- Keeps the inner wall of a plastic wheel well at a fixed distance from a robot's steel chassis.
- Datum: outer face of the chassis wall, which is 3 mm thick with a 4.5 mm hole.
- The plastic wall is also 3 mm thick. Its near face is 73.8 mm away, leans by 1.5 degrees, and has a 5.5 mm hole on the same axis.
- M4 x 10 button-head screws are used at both faces, one from inside the chassis, one from the wheel's side.
- A foam seal and the odd hand push the plastic wall toward the chassis, with 100 N at most.
- Spray from the wheel reaches the outer screw.
- 1,200 a year.

A plain distance rod with a thread in each end is all that's needed. I turn it from 10 mm aluminium 6061 bar, which doesn't rust in the spray and leaves 3 mm of metal round an M4 thread. At 100 N the threaded section sees only 1.5 MPa, so the thread and the seat under the plastic decide the diameter, not the load.

The length is 73.7 mm, a touch under the space, so the screws draw the plastic onto the rod and the rod never pushes it out. The lean of 1.5 degrees makes 0.24 mm across the end face, 9 mm wide inside its chamfer, which the soft wall takes up.

Both threads are 10 mm deep with a core hole 4 mm deeper. The screws enter by about 7 mm and can't bottom. Both ends are alike, with a 0.5 mm chamfer, so it can't be fitted the wrong way round.

The model, in CadQuery:

```python
"""Wall stay. Holds a wheel well's inner wall at its distance from the chassis.
Drawn about its own middle, with z along the rod toward the wheel: the chassis wall's outer face lies at z = -36.85."""

import cadquery as cq

STAY_D = 10
WALL_STAY_L = 73.7
PITCH = {3: 0.5, 4: 0.7, 5: 0.8, 6: 1, 8: 1.25, 10: 1.5, 12: 1.75, 16: 1, 22: 1.5}


def blind_thread(body, d, depth, face):
    """A tapped hole that runs down from the face, with its deeper core hole."""
    body = body.faces(face).workplane().hole(d, depth)
    return body.faces(face).workplane().hole(round(d - PITCH[d], 1), depth + 4)


bar = cq.Workplane("XY").circle(STAY_D / 2).extrude(WALL_STAY_L / 2, both=True)
bar = bar.faces("<Z or >Z").edges().chamfer(0.5)
for end in ("<Z", ">Z"):
    bar = blind_thread(bar, 4, 10, end)

result = bar
```
